Wires pass through the middle of a robot joint, and something fixed must keep them off the rotor. Heights are from the joint's middle.

- Lower end: stands on a ledge at -45.5 and is clamped in a slit hub. It must not turn under 0.02 N m of drag.
- Rotor shaft: 8 mm bore, turning round it at up to 880 rpm.
- Two lip seals for a 7 mm shaft run on its outside, in grease. They are passed from above, lower end first.
- Upper end: carries a glued ring magnet, and must stay at least 1 mm below the output's face at +11.5.
- A slip ring's spindle, 5.9 mm thick, enters from above. Its two opposite keys are 1.96 mm wide and 2 mm long, start at +10.5, and must float lengthwise.
- The slip ring's plugs, 5.4 x 1.2 mm, go through one at a time.

Six a year.

The seals set the outside at 7 mm, and the plugs and spindle set the inside. A plug measures 5.5 mm across its corners and the spindle 5.9 mm, so the bore is 6 mm. That leaves a wall of 0.5 mm, and 0.5 mm of air to the rotor shaft.

So thin a wall has to survive a clamp and two rubbing lips, which calls for stainless 304. The piece is turned from tube, and its outside is ground, because a turned surface would wear the seals and let grease past.

It is 56 mm long, from the ledge at -45.5 to +10.5. Both ends have a 0.25 mm chamfer outside, so that the lower one slips through the seals without cutting them.

A slot 2 mm wide crosses the upper end and takes both keys, which stops the spindle from turning. It is 3 mm deep for keys 2 mm long. The spindle thus floats 1 mm above the slot's floor, and the slip ring isn't strained lengthwise.

CAD program (build123d, mm):

```python
"""Small centre tube."""

import math
from collections import namedtuple
from itertools import accumulate
from build123d import *

Size = namedtuple("Size", "name seat waist collar body band spigot lap race ring spline spline_w gear_l cup wave_w boss boss_circle boss_screw boss_screws spline_circle stator air screws first spokes spoke window ratio rated peak speed")
SMALL = Size("Small", seat=58, waist=48, collar=64, body=66, band=24, spigot=61.5, lap=7, race=(30, 41), ring=44, spline=50, spline_w=4.5, gear_l=11, cup=36, wave_w=4, boss=23, boss_circle=17, boss_screw=3, boss_screws=4,
             spline_circle=44, stator=38, air=25, screws=4, first=45, spokes=0, spoke=2.5, window=5, ratio=110, rated=3.6, peak=7, speed=48)
GEAR_Z = -18
RACE_W = 5
LOCK_W = 3
FLANGE_T = 7
POST_H = 1.5
COVER_END = -46
TUBE_D = 7
TUBE_WALL = 0.5
TUBE_SLOT = 2
TUBE_SLOT_L = 3
TUBE_CHAMFER = 0.25
COVER_FLOOR = 0.5


def eased(points):
    """Corners (diameter, z) of a turned contour; a third number chamfers that corner, and at either end the face beside it."""
    out = []
    for k, (d, z, *c) in enumerate(points):
        if not c:
            out.append((d, z))
            continue
        near = [points[j][:2] if 0 <= j < len(points) else (d - math.copysign(9, c[0]), z) for j in (k - 1, k + 1)]
        for nd, nz in near:
            run = math.hypot((nd - d) / 2, nz - z)
            out.append((round(d + (nd - d) * abs(c[0]) / run, 3), round(z + (nz - z) * abs(c[0]) / run, 3)))
    return out


def half_section(outside, inside=None):
    """The sketch of a turned piece. Both contours run from top to bottom; a bore's end chamfers are negative."""
    inside = inside or [(0, outside[0][1]), (0, outside[-1][1])]
    points = list(dict.fromkeys(eased(outside) + eased(inside)[::-1]))
    return Face(Wire.make_polygon([(d / 2, 0, z) for d, z in points]))


Levels = namedtuple("Levels", "nose race_lo race_hi top flange_lo flange_hi board spline_top")


def levels(s):
    """Heights on the output side, stacked up from the gear."""
    steps = accumulate([GEAR_Z + s.gear_l, LOCK_W, RACE_W, LOCK_W, 0.5, FLANGE_T, POST_H])
    return Levels(*steps, GEAR_Z + s.spline_w)


TUBE_BORE = TUBE_D - 2 * TUBE_WALL
tube_ends = lambda s: (COVER_END + COVER_FLOOR, levels(s).flange_hi - 1)


def centre_tube_contours(s):
    low, high = tube_ends(s)
    return [(TUBE_D, high, TUBE_CHAMFER), (TUBE_D, low, TUBE_CHAMFER)], [(TUBE_BORE, high), (TUBE_BORE, low)]


s = SMALL

with BuildPart() as piece:
    revolve(half_section(*centre_tube_contours(s)), Axis.Z)
    with Locations((0, 0, tube_ends(s)[1])):
        Box(2 * TUBE_D, TUBE_SLOT, 2 * TUBE_SLOT_L, mode=Mode.SUBTRACT)

result = piece.part
```
